- Bottom of an RC toy car with two robot feet ahead of y −87; everything mounts on it. Datum: floor under rear axle; x left, y rearward, z up, mm.
- Drive unit's feet: (±29.2, −8) and (±29.2, 19), z 11.5. Lift unit's: (21.8, −17.1), (−8, −42), z 10.6.
- Board at z 15, screws (−26, −49.5), (−9.3, −18.3). Switch at (−18.5, −44) and two lamps work through the floor.
- Speaker Ø20 at (−17.3, −28.3).
- Cell Ø14.5 × 52 across, y −66.2, z 12.9, loaded from below; its plug, 24 × 6.6 × 4, lies over it at (2, −62.9); door screw M2.5 with nut at (−16, −54).
- Front cover: (0, −80.4), (±33.7, −58), z 11.5. Rear body: (±35.5, −24), z 11.5; (±33.6, 29.5), z 22.
- Caster's swivel pin Ø2 at (0, −100), fork below z 8. The folded figure's belt comes to rest on the boss round this pin, at z 14.36.
- Tyres Ø34 outside x ±32.
- 50 N from above; 200,000 a year.

One piece has to hold every unit at its own height, so I make it an open tub, injection moulded in ABS. Floor and sides are 1.4 mm thick. The sides stay about 1.6 mm inside the tyres, and their rim steps up from z 11.5 to 22 at the tail, where the rear body sits higher. Small shelves reach outward at both levels to carry cover and body.

Posts of 4.6 mm with 1.8 mm pilot holes rise to each foot and to the board. The drive unit's four stand astride the sides and reach x ±31.6, so the front pair leaves the tyres only 0.4 mm. Their outer halves widen upward, to come free of the lower mould half. Inside the tub that would catch the upper one by 0.07 mm, so their inner halves narrow upward by 0.6° instead.

The cell's bay has 1.2 mm walls that also stiffen the floor across its width. Below z 11.5 its two ends merge with the tub's sides; left solid they would be up to 3.5 mm thick and leave sink marks. There the sides are cut back from below to x ±28.3, up to z 9.9, which leaves a wall of about 1.5 mm under a 1.6 mm lip. The door's steel nut drops in from above, and two studs are melted over it, so repeated charging doesn't wear a plastic thread.

The caster's pin turns in a bore 4.9 mm long. A ring-shaped hollow round that bore keeps the boss from becoming a thick lump. The feet are hollow from below for the same reason. Under a plain ceiling the ridge on each foot would still be 3.4 mm thick at y −98 and sink; so the hollow has a groove up to 2.5 mm wide under the ridge, its ceiling 1.7 mm below the crest.

The part in CadQuery (millimetres):

```python
"""Chassis."""

import math
import cadquery as cq

WALL, DRAFT, RIB_DRAFT, PLAY = 1.6, 1, 0.6, 0.2
FILLET, ROOT = 0.7, 0.4  # inside corners between walls, and at the roots of ribs and bosses
SHUT_OFF = 4  # the lean of a window's edge, where the mould's halves shut on each other
PILOT, PILOT_MOUTH, SHORT_PILOT, LONG_PILOT, CLEAR, WELL, BOSS = 1.8, 2.8, 5.4, 7.2, 2.6, 4.9, 4.6
SEAT = 1.4
PIN_RUN = 2.2
PIN_HEAD = (3.6, 0.8)
SLIP = 0.05
END_PLAY = 0.1
LEAD_IN = 0.4
STUD = 2
STUD_HEAD = (3.4, 1)
CASTER = (0, -100)
CASTER_BOSS = 10.4
CASTER_Z = (8, 14.36)
CASTER_SEAT = 12.9
DRIVE_EARS = (-8, 19)
EAR_Z = 11.5
EAR_X = 29.2
LIFT_EARS = [(21.8, -17.1), (-8, -42)]
LIFT_EAR_Z = 10.6
BOARD_Z = 15
BOARD_SCREWS = [(-26, -49.5), (-9.3, -18.3)]
BOARD_REST = (-30.8, -21.8)
SPEAKER_AT = (-17.3, -28.3)
SPEAKER_D = 20
SPEAKER_SEAT = 5.8
SWITCH_AT = (-18.5, -44)
LEDS = [(-25.4, -41.5), (-12, -47.5)]
FLOOR, FLOOR_TOP, RIM_Z, TAIL_Z = 3.6, 5, 11.5, 22
TUB = [(9.4, -86.4, FLOOR), (25.4, -82.4, FLOOR), (28, -80.6, FLOOR), (28, 29, FLOOR), (9.6, -86.7, RIM_Z), (26.3, -82.8, RIM_Z), (30.4, -81, RIM_Z),
       (30.4, 32, RIM_Z), (9.8, -87, TAIL_Z), (26.5, -83.1, TAIL_Z), (30.6, -81.2, TAIL_Z), (30.6, 36, TAIL_Z)]
TOE = [(12.5, -82, 11.4), (26, -81, 11.4), (14.8, -96, 10.2), (24.9, -96, 10.2), (17.2, -106.8, 9), (23.9, -106, 9), (18.4, -109, 8.6), (22.2, -108.8, 8.6)]
TOE_RIDGE = [(17, -91, 11), (23.4, -91, 11), (17.4, -98, 11.7), (23, -98, 11.7), (18.8, -107, 9.5), (22.6, -107, 9.5)]
TOE_GROOVE = [(19.1, -92, 9.4), (21.3, -92, 9.4), (19, -98, 10), (21.5, -98, 10), (19.6, -105.4, 8.2), (21.4, -105.4, 8.2)]  # 1.7 under the ridge
TOE_SOLE = 5.2
TOE_ROOM, TOE_CEILING = [(14.8, -86.8), (24.2, -84.4), (23.3, -95.9), (22.3, -106.4), (18.9, -106.6), (16.4, -95.7)], [(-110, 7.1), (-80, 10)]
SHELF, LEAD_WINDOW = [(29.2, -61.5), (38.6, -61.5, 1), (38.6, -20.5, 1), (29.2, -20.5)], (-20.7, -11.8)
TROUGH = (23, -67.2, 25.2)
BAY, BAY_TOP, HATCH_TABS, HATCH_SCREW, HATCH_EAR = (26.9, -73.9, -58.5), 20.6, 16, (-16, -54), (5.8, 7.2)
HATCH_THREAD = 2.5
NUT = (5, 2)
NUT_Z = 9.2
KEEPER = (4.5, 0.5)
NUT_STUDS = [((HATCH_SCREW[0] + side * 3.6, HATCH_SCREW[1]), NUT_Z - 1, NUT_Z + NUT[1]) for side in (1, -1)]
COVER_SCREWS, BODY_SCREWS = [(0, -80.4), (33.7, -58), (-33.7, -58)], [(35.5, -24, RIM_Z), (33.6, 29.5, TAIL_Z)]


def polar(centre, radius, angle):
    return centre[0] + radius * math.cos(math.radians(angle)), centre[1] + radius * math.sin(math.radians(angle))


def oblong(u0, u1, v0, v1, radius=0):
    return [(u, v, radius) for u, v in ((u0, v0), (u1, v0), (u1, v1), (u0, v1))]


def whole(half):
    """An outline or a set of corners with its mirror image in x."""
    return [*half, *((-p[0], *p[1:]) for p in reversed(half) if p[0])]


def pair(*bodies):
    return [*bodies, *(body.mirror("YZ") for body in bodies)]


def together(*bodies):
    """The bodies on one stack, to be joined or cut away at once."""
    return cq.Workplane().newObject([solid for body in bodies for solid in body.val().Solids()])


def corners(outline):
    """Each corner (u, v) or (u, v, radius) with the ways in and out of it, and how far it turns, outward corners positive."""
    points = [complex(*p[:2]) for p in outline]
    hand = math.copysign(1, sum((a.conjugate() * b).imag for a, b in zip(points, points[1:] + points[:1])))
    for k, here in enumerate(points):
        come, go = here - points[k - 1], points[(k + 1) % len(points)] - here
        turn = go / come
        yield here, come / abs(come), go / abs(go), math.atan2(turn.imag, turn.real) * hand, hand, (*outline[k], 0)[2]


def grown(outline, by):
    """The outline moved outward."""
    out = []
    for here, come, go, turn, hand, radius in corners(outline):
        here += -1j * hand * (come + go) / abs(come + go) * by / math.cos(turn / 2)
        out.append((here.real, here.imag, radius and max(radius + by * math.copysign(1, turn), 0.2)))
    return out


def rim_of(outline, z):
    """The outline as a wire of lines and arcs."""
    runs = []
    for here, come, go, turn, _, radius in corners(outline):
        back = radius * math.tan(abs(turn) / 2)
        run = [here - come * back, here + (go - come) / abs(go - come) * radius * (1 / math.cos(turn / 2) - 1), here + go * back] if radius else [here]
        runs.append([cq.Vector(p.real, p.imag, z) for p in run])
    edges = []
    for run, following in zip(runs, runs[1:] + runs[:1]):
        if len(run) > 1:
            edges.append(cq.Edge.makeThreePointArc(*run))
        edges.append(cq.Edge.makeLine(run[-1], following[0]))
    return cq.Wire.assembleEdges(edges)


def prism(outline, start, end, draft=0):
    """An upright extrusion that narrows by its draft from start to end."""
    if not draft:
        return cq.Workplane(obj=cq.Solid.extrudeLinear(rim_of(outline, start), [], cq.Vector(0, 0, end - start)))
    top = grown(outline, -abs(end - start) * math.tan(math.radians(draft)))
    return cq.Workplane(obj=cq.Solid.makeLoft([rim_of(outline, start), rim_of(top, end)], True))


def post(at, d, start, end, draft=0):
    """A round post or hole of diameter d at start, which narrows by its draft toward end."""
    foot, way, long = cq.Vector(*at[:2], start), cq.Vector(0, 0, math.copysign(1, end - start)), abs(end - start)
    if not draft:
        return cq.Workplane(obj=cq.Solid.makeCylinder(d / 2, long, foot, way))
    return cq.Workplane(obj=cq.Solid.makeCone(d / 2, d / 2 - long * math.tan(math.radians(draft)), long, foot, way))


def pilot(at, start, deep):
    """A tapping screw's hole, straight at the mouth and drafted further in."""
    mouth = start - PILOT_MOUTH
    return post(at, PILOT, start, mouth).union(post(at, PILOT, mouth, start - deep, DRAFT))


def stud(at, root, seat):
    """A stud and the head that a hot punch makes of its end, behind the seat."""
    return [post(at, STUD, root, seat, RIB_DRAFT), post(at, STUD_HEAD[0], seat, seat + STUD_HEAD[1], 20)]


def hexagon(at, flats):
    return [polar(at, flats / math.sqrt(3), 30 + 60 * k) for k in range(6)]


def facets(points):
    """The faceted body that the corners span."""
    points = [cq.Vector(*p) for p in points]
    sides = {}  # the corners in each outer plane, with its outward normal
    for i, a in enumerate(points):
        for j, b in enumerate(points[:i]):
            for c in points[:j]:
                normal = (b - a).cross(c - a).normalized()
                heights = [(p - a).dot(normal) for p in points]
                if max(heights) < 1e-6 or min(heights) > -1e-6:
                    members = tuple(k for k, height in enumerate(heights) if abs(height) < 1e-6)
                    sides[members] = normal if max(heights) < 1e-6 else normal * -1
    faces = []
    for members, normal in sides.items():
        following = {}
        for a in members:
            for b in members:
                if a != b and all((points[b] - points[a]).cross(points[c] - points[a]).dot(normal) > 0 for c in members if c not in (a, b)):
                    following[a] = b
        ring = [min(following)]
        while len(ring) < len(following):
            ring.append(following[ring[-1]])
        faces.append(cq.Face.makeFromWires(cq.Wire.makePolygon([points[k] for k in ring], close=True)))
    return cq.Workplane(obj=cq.Solid.makeSolid(cq.Shell.makeShell(faces)))


def relief(points, base):
    """A faceted boss with these corners, whose flanks run down to the base with draft."""
    x, y = (sum(p[k] for p in points) / len(points) for k in (0, 1))
    reach = min(max((p[0] - x) * math.cos(math.radians(a)) - (p[1] - y) * math.sin(math.radians(a)) for p in points) for a in range(0, 360, 5))
    z = base + reach / math.tan(math.radians(DRAFT * 0.8)) + max(abs(p[2] - base) for p in points)
    feet = []
    for p in points:
        scale = (base - z) / (p[2] - z)
        feet.append((x + (p[0] - x) * scale, y + (p[1] - y) * scale, base))
    return facets([*points, *feet])


def cored(body, wall, mouth):
    """The room inside a faceted body that is open toward mouth."""
    room = body
    for face in body.faces().vals() if wall else []:
        normal = face.normalAt().normalized()
        if normal.dot(cq.Vector(*mouth)) < 0.999:
            skin = cq.Workplane(cq.Plane(face.Center() - normal * wall, normal=normal)).box(400, 400, 20, centered=(True, True, False))
            room = room.cut(skin)
    return room


def inside_corners(body, x=None, y=None, z=None, longer=0.0):
    """The body's sharp inside corners that lie wholly at a level, or between two, of each axis that is given."""
    spans = [(-math.inf, math.inf) if span is None else sorted(span) if isinstance(span, tuple) else (span, span) for span in (x, y, z)]
    shape, found = body.val(), []
    for edge in shape.Edges():
        places = edge.positions([0, 0.25, 0.5, 0.75, 1])
        if edge.Length() <= longer or not all(low - 0.01 < v < high + 0.01 for p in places for v, (low, high) in zip(p.toTuple(), spans)):
            continue
        faces = edge.ancestors(shape, "Face").Faces()
        if len(faces) != 2:
            continue
        first, second = (face.normalAt(places[2]).normalized() for face in faces)
        # beside an inside corner there is material, beside an outside corner there is none
        if math.degrees(first.getAngle(second)) > 60 and shape.isInside(places[2] + (first - second) * 0.01):
            found.append(edge)
    return found


def paired_corners(body, x, **where):
    """The inside corners between two distances from the middle, left and right."""
    return [edge for side in (1, -1) for edge in inside_corners(body, x=(side * x[0], side * x[1]), **where)]


UP = (0, 0, 1)
DOWN = (0, 0, -1)


def tub(wall=0.0):
    return cored(facets(whole(TUB)), wall, UP)


def caster_arm(wall=0.0):
    return cored(relief(whole([(8.6, -85, CASTER_Z[1] - 0.8), (4.2, CASTER[1], CASTER_Z[1] - 0.4)]), CASTER_Z[0] + 0.4), wall, DOWN)


def toe_room():
    """Each toe is hollow from below."""
    ceiling = cq.Workplane("YZ").polyline([(-110, 0), *TOE_CEILING, (-80, 0)]).close().extrude(30)
    room = prism(TOE_ROOM, TOE_SOLE, RIM_Z, DRAFT).intersect(ceiling)
    return room.edges().filter(lambda edge: edge.Center().z > TOE_SOLE + PLAY).fillet(FILLET)


def bay(wall):
    """The cell's bay with the trough for its plug, grown by wall."""
    room, trough = (prism(oblong(-half - wall, half + wall, front - wall, BAY[2] + wall), FLOOR + wall / 2, top + wall, RIB_DRAFT)
                    for half, front, top in ((*BAY[:2], BAY_TOP), TROUGH))
    return room.union(trough)


def side_room():
    """Beside each end of the bay the tub's side is cut back from below, up to a lip."""
    room = prism(oblong(BAY[0] + 1.4, 32, *BAY[1:]), FLOOR, RIM_Z - WALL, RIB_DRAFT)
    return room.edges().filter(lambda edge: edge.Center().z > FLOOR + PLAY).fillet(ROOT)


CHASSIS_RIM = [(-120, RIM_Z), (23, RIM_Z), (26, TAIL_Z), (60, TAIL_Z)]
EAR_SCREWS = [*((side * EAR_X, y, EAR_Z) for y in DRIVE_EARS for side in (1, -1)), *((*at, LIFT_EAR_Z) for at in LIFT_EARS)]
hatch_x, hatch_y = HATCH_SCREW


def floor_posts():
    """The seat of the hatch's ear, posts for the lift case, the board and the cover, and the speaker's ring, all blended into the floor."""
    root = FLOOR_TOP - 0.5
    posts = prism(oblong(-32, 32, -90, -10), root, FLOOR_TOP)
    posts = posts.union(together(prism(oblong(hatch_x - 4.7, hatch_x + 4.7, BAY[2], hatch_y + 4.5, 1), root, 8.7, DRAFT), post(HATCH_SCREW, 8.2, 8, NUT_Z + NUT[1], DRAFT)))
    posts = posts.union(together(*(post(at, BOSS, root, top, RIB_DRAFT) for places, top in ((LIFT_EARS, LIFT_EAR_Z), (BOARD_SCREWS, BOARD_Z)) for at in places),
                                 post(COVER_SCREWS[0], WELL + 2.6, root, RIM_Z, DRAFT)))
    posts = posts.union(post(SPEAKER_AT, SPEAKER_D + 2.4, root, FLOOR_TOP + 2.8).cut(post(SPEAKER_AT, SPEAKER_D - 2.4, root, FLOOR_TOP + 3)))
    posts = posts.newObject(inside_corners(posts, z=FLOOR_TOP)).fillet(ROOT)
    return posts.intersect(tub(0.3))


def chassis_windows():
    """Where the hatch's tabs hook over the floor, and where the cell's lead leaves the bay."""
    return [*pair(prism(oblong(HATCH_TABS - 2.4, HATCH_TABS + 2.4, BAY[1] - 3.2, BAY[1] + 0.1), FLOOR_TOP, 30, -SHUT_OFF)),
            prism(oblong(*LEAD_WINDOW, BAY[2] - 2.2, BAY[2] + 2.2), BOARD_Z + 1, 30, -SHUT_OFF)]


def blended(body, edges, radius):
    return body.newObject(edges).fillet(radius)


core = tub(0.7)
chassis = tub().cut(tub(FLOOR_TOP - FLOOR))
chassis = chassis.cut(cq.Workplane("YZ").polyline([*CHASSIS_RIM, (60, 40), (-120, 40)]).close().extrude(40, both=True))

# the cell's bay and the ledge for its hatch
chassis = chassis.union(together(bay(1.2), *(prism(oblong(-31, 31, front, back), FLOOR + 0.6, top, RIB_DRAFT).intersect(core)
                                             for front, back, top in ((BAY[1] - 1.2, BAY[2] + 1.2, RIM_Z), (BAY[1] - 2.4, BAY[1], FLOOR_TOP + 1.2)))))
chassis = blended(chassis, inside_corners(chassis, y=(BAY[2], 40), longer=2), FILLET)
chassis = blended(chassis, [*inside_corners(chassis, y=(-90, BAY[1] - 0.7), z=(FLOOR_TOP, FLOOR_TOP + 1.2)),
                            *inside_corners(chassis, y=(BAY[1] - 3, BAY[1] - 0.7), z=(FLOOR_TOP, RIM_Z))], FILLET)
chassis = blended(chassis, [*inside_corners(chassis, z=BAY_TOP + 1.2), *inside_corners(chassis, z=RIM_Z, y=(BAY[1] - 2, BAY[2] + 1.5))], ROOT)

# toes, and the caster's arm with its bearing
chassis = chassis.union(together(*(body.cut(core) for body in (*pair(relief(TOE, TOE_SOLE), relief(TOE_RIDGE, TOE_SOLE + 3)), caster_arm()))))
chassis = chassis.cut(together(*pair(toe_room(), relief(TOE_GROOVE, TOE_SOLE + 1)),
                               caster_arm(WALL).intersect(prism(oblong(-10, 10, -110, -88.6), 0, 20, RIB_DRAFT)),
                               prism(oblong(-10, 10, -87.2, -82), RIM_Z, 20)))
chassis = blended(chassis, [*inside_corners(chassis, z=TOE_SOLE, y=(-87, -80)), *inside_corners(chassis, z=CASTER_Z[0] + 0.4, y=(-87, -80))], ROOT)
chassis = blended(chassis, inside_corners(chassis, x=(-7, 7), y=(CASTER[1] - 1, -88), z=(CASTER_Z[0], CASTER_SEAT)), FILLET)
chassis = chassis.union(post(CASTER, CASTER_BOSS, *CASTER_Z, DRAFT))
chassis = chassis.cut(together(post(CASTER, CASTER_BOSS - 2.6, CASTER_Z[0], CASTER_SEAT - SEAT, DRAFT).cut(post(CASTER, BOSS, CASTER_Z[0], CASTER_SEAT, -DRAFT)),
                               post(CASTER, PIN_RUN, *CASTER_Z), post(CASTER, PIN_HEAD[0] + 0.8, CASTER_SEAT, 20)))

# shelves that carry the base cover and the rear body
chassis = chassis.union(together(*pair(prism(SHELF, RIM_Z - SEAT, RIM_Z), prism(oblong(29.6, 36.8, 26.4, 32.8, 0.6), TAIL_Z - SEAT, TAIL_Z))))
chassis = blended(chassis, paired_corners(chassis, (29.9, 31), y=(SHELF[0][1], 34), z=(RIM_Z - SEAT, TAIL_Z)), FILLET)

# posts for the drive case, drafted upward inside the tub and downward outside it; the rest for the board's edge, and what stands on the floor
chassis = chassis.union(together(*(post(at, BOSS, FLOOR_TOP - 0.4, EAR_Z, RIB_DRAFT).intersect(core) for at in EAR_SCREWS[:4])))
chassis = chassis.union(together(*(post(at, BOSS, FLOOR_TOP - 0.4, EAR_Z, -RIB_DRAFT).cut(core) for at in EAR_SCREWS[:4]),
                                 post(BOARD_REST, 2, RIM_Z - 0.5, BOARD_Z, DRAFT), floor_posts()))
chassis = chassis.cut(post(SPEAKER_AT, SPEAKER_D + 0.1, SPEAKER_SEAT, BOARD_Z + 1, -DRAFT))
chassis = chassis.cut(bay(0))
chassis = blended(chassis, inside_corners(chassis, x=(-BAY[0], BAY[0]), y=BAY[1:]), FILLET)
chassis = chassis.cut(together(*pair(side_room())))
chassis = chassis.cut(together(prism(oblong(-BAY[0], BAY[0], BAY[1] - 0.7, BAY[1] + 1), FLOOR, FLOOR_TOP),
                               prism(oblong(hatch_x - 3.2, hatch_x + 3.2, BAY[2] - 1, hatch_y + 3), FLOOR, HATCH_EAR[1], DRAFT)))

# the hatch screw's nut goes in from above and two studs are staked over it; the retaining washer lies in a recess below
chassis = chassis.cut(together(post(HATCH_SCREW, KEEPER[0] + 0.3, HATCH_EAR[1], HATCH_EAR[1] + KEEPER[1] + END_PLAY),
                               post(HATCH_SCREW, HATCH_THREAD + 0.4, HATCH_EAR[1], NUT_Z),
                               prism(hexagon(HATCH_SCREW, NUT[0] - SLIP), NUT_Z, NUT_Z + NUT[1]),
                               prism(hexagon(HATCH_SCREW, NUT[0] - SLIP), NUT_Z + NUT[1] - LEAD_IN, NUT_Z + NUT[1], -15)))
chassis = chassis.union(together(*(body for each in NUT_STUDS for body in stud(*each))))
chassis = chassis.cut(together(*chassis_windows()))

# sound holes, the switch's slot and the lamps' windows
chassis = chassis.cut(together(*(post(at, 2.2, FLOOR, FLOOR_TOP) for at in (SPEAKER_AT, *(polar(SPEAKER_AT, 5, 60 * k) for k in range(6))))))
chassis = chassis.cut(together(prism(oblong(SWITCH_AT[0] - 4, SWITCH_AT[0] + 4, SWITCH_AT[1] - 2.5, SWITCH_AT[1] + 2.5, 1.5), FLOOR, FLOOR_TOP),
                               *(post(at, 3.3, FLOOR, FLOOR_TOP + 1) for at in LEDS)))
chassis = chassis.cut(together(*(pilot(at, at[2], SHORT_PILOT) for at in EAR_SCREWS), *(pilot(at, BOARD_Z, LONG_PILOT) for at in BOARD_SCREWS),
                               post(COVER_SCREWS[0], WELL + 0.2, FLOOR, RIM_Z - SEAT, DRAFT)))
chassis = chassis.cut(together(*(post(at, CLEAR, RIM_Z - 1.6, TAIL_Z) for at in (*COVER_SCREWS, *whole(BODY_SCREWS)))))

result = chassis
```
